- The floating top of a vibration isolation table. Datum: centre of its upper face, front towards -y.
- Carries an instrument of up to 55 kg with a base up to 350 x 450; the face must be plain and flat.
- Rests on four piston heads at (±136, ±180).
- Two stiffening rails, 396 long in x, will be welded underneath at y = ±90; four stop studs at (±165, ±250).
- Below it stands a tray 412 wide. The top sways 2.5 sideways and must hide the tray's sides. Marks on them are read against an edge 39 below the datum.
- A front cover turns on M5 screws at y = -257.5, 24 below the datum, one on each side.
- Mass at most 8 kg. Wiped with a damp cloth.
- 200 a year.

A plain face with hidden sides suggests one sheet folded down at both long edges. I use 3.42 mm steel, laser cut, folded and powder coated, 430 x 530 mm. It weighs about 7.1 kg. Bare, it would sag about 0.6 mm across the 272 mm between pistons under 55 kg in the middle, so it relies on the rails in that direction. Along the table the skirts stiffen it.

The skirts reach 39 mm below the face, so that their lower edges read the marks. Inside they stand 423 mm apart, which leaves 5.6 mm to the tray on each side and 3.1 mm at full sway. The bends have a 3 mm inside radius, and the skirts' lower corners are rounded 1.5 mm for the hands.

A 5.4 mm hole in each skirt takes the cover's screw. The ends stay open, so there are no corners to weld.

The part in CadQuery (millimetres):

```python
"""Top plate."""

import cadquery as cq

PLATE, PLATE_R = 3.42, 3
WIDTH, DEPTH, HEIGHT, SKIRT, SKIRT_R = 430, 530, 60, 39, 1.5
PIVOT_Y = -257.5
PIVOT_Z = 36
PIVOT_HOLE = 5.4


def channel(width, height, t, r):
    """Section of a folded U that stands on its back."""
    x, outer = width / 2, r + t
    return (
        cq.Workplane("XZ")
        .moveTo(-x, height)
        .lineTo(-x, outer)
        .tangentArcPoint((outer, -outer))
        .lineTo(x - outer, 0)
        .tangentArcPoint((outer, outer))
        .lineTo(x, height)
        .lineTo(x - t, height)
        .lineTo(x - t, outer)
        .tangentArcPoint((-r, -r))
        .lineTo(-x + outer, t)
        .tangentArcPoint((-r, r))
        .lineTo(-x + t, height)
        .close()
    )


top = (
    channel(WIDTH, SKIRT, PLATE, PLATE_R)
    .extrude(DEPTH / 2, both=True)
    .rotate((0, 0, 0), (0, 1, 0), 180)
)
top = top.faces("<Z").edges("|X").fillet(SKIRT_R)

pivot = (
    cq.Workplane("YZ")
    .center(PIVOT_Y, PIVOT_Z - HEIGHT)
    .circle(PIVOT_HOLE / 2)
    .extrude(WIDTH / 2, both=True)
)

result = top.cut(pivot)
```
